Needed, 3,000 a year: the right end wall of a slide-out tank for 14 L of warm cleaner. Heights count from the underside of the tank's feet, y from its middle, positive to the rear.

- Shell: 1 mm stainless, front, floor and back in one, 360 mm from front to back, heights 12 to 152. Its open end meets this wall.
- Track under the wall: 21 mm wide inside. A hem covers its inner 12 mm, 4 mm above the track's floor. At the rear a folded tab, inside radius 2 mm, must stop the tank at y = 183.
- Fittings (y, height): drain spigot 26 mm (-150, 27); probe spigot 18 mm (-75, 56); pickup spigot 14 mm (-120, 139); heater glands M14 (-5 and 85, 36); float switch M16 (152, 74).

The full tank weighs about 190 N, half of it on this end. Joints must stay tight with liquid up to height 137.

Wall and foot are one piece of 304, cut by laser with its six holes and folded once. A coat would not last under warm cleaner, and 304 welds to the shell. The sheet is 1.5 mm. That is (1.5 / 1)³ = 3.4 times as stiff as the shell's, which helps where heater, valve and switch hang on it.

The wall is 366 mm long, 3 mm more than the shell at each end. That gives a ledge for the weld, and puts the wall's rear edge against the track's tab.

The foot turns 15 mm inward, so that the hem can hold it down, with 2.5 mm of free height. It is 4 mm shorter than the wall at each end, which keeps it off the tab's bend.

The spigots' holes have 0.2 mm of play for welding, the threaded fittings' 0.5 mm. The drain's hole begins 0.9 mm above the tank's floor, so the drain sits about as low as the floor allows.

CAD program (build123d, mm):

```python
"""Tank service end."""

from build123d import *

FRAME_SHEET = 1.5  # supports, cabinet front, tray, grate, tank ends
STAY_SHEET = 2.0  # door stays, tank runners
HEATER_THREAD = 14
SNUG, LOOSE = 0.2, 0.5  # play of a hole round a fitting
TANK_W = 360
TANK_H = 152
TANK_LAND = 3
TANK_SOLE = 15
OVERFLOW_SILL = 137
DRAIN_AT, PROBE_AT, HEATER_AT = (-150, 27), (-75, 56), (40, 36)
PICKUP_AT = (-120, OVERFLOW_SILL + 2)  # the hose coupling's 4 mm bore lies wholly over the highest liquid, at 137, so nothing runs out when it is unplugged
BOSS_SPIGOT = 4
DRAIN_BOSS, PROBE_BOSS, PICKUP_BOSS = 30, 22, 18
HEATER_SPAN = 90
FLOAT_AT = (152, 74)  # it drops the heater under 7.5 L
X, Y, Z = Vector(1, 0, 0), Vector(0, 1, 0), Vector(0, 0, 1)
SIDES = (-1, 1)
FLOAT_THREAD = 16


def oblong(x0, y0, x1, y1):
    return [(x0, y0), (x1, y0), (x1, y1), (x0, y1)]


def plate(face, outline, t, radius=0, mode=Mode.ADD):
    """A flat of thickness t on a plane, with rounded corners if a radius is given."""
    with BuildSketch(face) as flat:
        with BuildLine():
            Polyline(*outline, close=True)
        make_face()
        if radius:
            fillet(flat.vertices(), radius)
    extrude(flat.sketch, amount=t, dir=face.z_dir, mode=mode)


def fold(face, a, b, t, angle=90):
    """A bend on the edge a to b of a flat; it runs on to the left, and up for a positive angle. Gives the plane of the next flat."""
    start, end = face.from_local_coords(a), face.from_local_coords(b)
    along = (end - start).normalized()
    hinge = Axis(start + face.z_dir * (2 * t if angle > 0 else -t), along if angle > 0 else -along)
    with BuildSketch(Plane(start, along, along.cross(face.z_dir))) as edge:
        Rectangle((end - start).length, t, align=Align.MIN)
    revolve(edge.sketch, hinge, abs(angle))
    turn = Axis((0, 0, 0), hinge.direction)
    return Plane(hinge.position + (start - hinge.position).rotate(turn, abs(angle)), along, face.z_dir.rotate(turn, abs(angle)))


def at(point, z_dir=Z, x_dir=None):
    """A place: its origin, and where its own z and x point."""
    return Plane(point, x_dir or (Y if abs(Vector(z_dir).X) > 0.9 else X), z_dir).location


def holes(points, d, along=Z, length=12):
    """Holes through a wall, each centred on its point."""
    with Locations(*[at(p, along) for p in points]):
        Cylinder(d / 2, length, mode=Mode.SUBTRACT)


def make_end_wall(ports=()):
    """An end wall whose folded foot slides in a runner. Origin: the middle of its lower outside corner; x points to the tank's rear (the brief's y) and y into the tank."""
    t, x = FRAME_SHEET, TANK_W / 2 + TANK_LAND
    foot = x - 2 * STAY_SHEET
    with BuildPart() as end:
        plate(Plane.XY, oblong(-foot, 2 * t, foot, TANK_SOLE), t)
        plate(fold(Plane.XY, (foot, 2 * t), (-foot, 2 * t), t), oblong(foot - x, 0, foot + x, TANK_H - 2 * t), t)
        for y, z, d in ports:
            holes([(y, 0, z)], d, Y)
    return end.part


bosses = [(*place, d - BOSS_SPIGOT + SNUG) for place, d in ((DRAIN_AT, DRAIN_BOSS), (PROBE_AT, PROBE_BOSS), (PICKUP_AT, PICKUP_BOSS))]
glands = [(HEATER_AT[0] + s * HEATER_SPAN / 2, HEATER_AT[1], HEATER_THREAD + LOOSE) for s in SIDES]

result = make_end_wall([*bosses, *glands, (*FLOAT_AT, FLOAT_THREAD + LOOSE)])
```
